We need the left wall of a sheet-steel box, 700 x 400 mm and 278 mm deep, that feeds a machine from busbar trunking. Depths run from the outside of the back, heights from the underside.

- The floor, back and roof are one folded shell of 1.2 mm sheet, 397.6 mm high inside, with 1.5 mm inside radii. It ends 0.6 mm short of the box's left outline.
- At 278 mm depth the shell's front edges turn in 18 mm, then run forward to 292.3 mm. The door's foam presses on this lip, which must continue unbroken along the left.
- A carrying handle has M5 screws at 104 mm depth, 180 and 280 mm high. It is pulled forward with 300 N.
- The handle's backing plate has fixings at 14 and 250 mm depth, 128 and 352 mm high: three 4 mm rivets and, at the upper rear, an M4 screw.
- Gussets and brackets are welded inside.
- IP55.
- 2,000 a year.

The wall has to close the shell, carry on its sealing lip and hold a handle. I laser it from 1.2 mm DC01, the shell's own thickness, and fold it on the brake. It is powder coated after welding, so the seams are covered too.

- **Front edge:** it turns in 18 mm and then 14.3 mm forward, which brings the lip to 292.3 mm. The channel outside the lip is a rain gutter.
- **Corners:** the gutter is mitred with a gap of 0.2 mm measured upright, 0.14 mm across the seam, which the weld shuts. At both ends of each mitre the cuts leave an opening into the box, about 1.5 mm wide; the weld must fill these too, or the box misses IP55. The lip butts against the shell's lip, so the foam meets one continuous edge.
- **Seams:** the wall stands 0.6 mm, half a sheet, proud of the shell's edge. That step takes the corner weld. The rear corners are rounded 1.5 mm to follow the shell's folds.
- **Holes:** 5.5 mm for the handle, 4.1 mm for the rivets and 4.5 mm for the M4 screw. The foremost are centred 28 mm behind the gutter's face, well clear of the bend.

CAD program (CadQuery, mm):

```python
"""Left end."""

import cadquery as cq

WIDTH, HEIGHT, DEPTH, FACE = 700, 400, 278, 300
SHEET, BEND = 1.2, 1.5  # thickness and inside radius
SEAM = 0.2
GUTTER = 18
FOAM = 10
SQUEEZE = 0.35
INSIDE, DOOR_IN = WIDTH / 2 - SHEET, FACE - SHEET
LIP = DOOR_IN - FOAM * (1 - SQUEEZE)
GRIP_SPAN = 100
GRIP_Y = -104
GRIP_Z = 230
GRIP_SCREWS = [(GRIP_Y, GRIP_Z + s * GRIP_SPAN / 2) for s in (-1, 1)]
*RIVETS, BOND = [(y, z) for y in (-250, -14) for z in (128, 352)]
CORNERS = [(a, b) for a in (-1, 1) for b in (-1, 1)]


def holes(plane, d, places, reach=12):
    return plane.pushPoints(places).circle(d / 2).extrude(reach, both=True)


def mitre(outline):
    """What is cut away at the box's four front corners, two of them this wall's; the outline is measured inward from a corner."""
    corners = cq.Workplane("XZ").workplane(offset=DEPTH - SHEET - BEND)
    for a, b in CORNERS:
        corners = corners.polyline(
            [(a * (WIDTH / 2 - u), HEIGHT / 2 + b * (HEIGHT / 2 - v)) for u, v in outline]
        ).close()
    return corners.extrude(FACE - DEPTH)


def end_panel():
    """The wall without holes, drawn at the box's right and mirrored below. It stands half a sheet proud of the shell, for the corner weld."""
    edge, root, x = SHEET + BEND, GUTTER - BEND, WIDTH / 2
    line = [(x - GUTTER, -LIP), (x - GUTTER, -DEPTH), (x, -DEPTH), (x, -SHEET)]
    back = [
        (x - SHEET, -SHEET),
        (x - SHEET, -DEPTH + SHEET),
        (x - GUTTER - SHEET, -DEPTH + SHEET),
        (x - GUTTER - SHEET, -LIP),
    ]

    def at(point):
        return cq.selectors.NearestToPointSelector((*point, HEIGHT / 2))

    end = (
        cq.Workplane("XY", origin=(0, 0, HEIGHT / 2))
        .polyline(line + back)
        .close()
        .extrude(HEIGHT / 2 - SHEET, both=True)
    )
    # inside, then outside of the two bends
    end = end.edges("|Z").edges(at(line[1]) + at(back[1])).fillet(BEND)
    end = end.edges("|Z").edges(at(line[2]) + at(back[2])).fillet(BEND + SHEET)
    end = end.edges("|X").edges(">Y").fillet(BEND)
    return end.cut(
        mitre([
            (0, 0),
            (0, edge + SEAM),
            (edge, edge + SEAM),
            (root, root + SEAM),
            (root, GUTTER + SHEET),
            (2 * GUTTER, GUTTER + SHEET),
            (2 * GUTTER, 0),
        ])
    )


wall = cq.Workplane("YZ", origin=(-INSIDE, 0, 0))

result = (
    end_panel()
    .mirror("YZ")
    .cut(holes(wall, 4.1, RIVETS))
    .cut(holes(wall, 4.5, [BOND]))
    .cut(holes(wall, 5.5, GRIP_SCREWS))
)
```
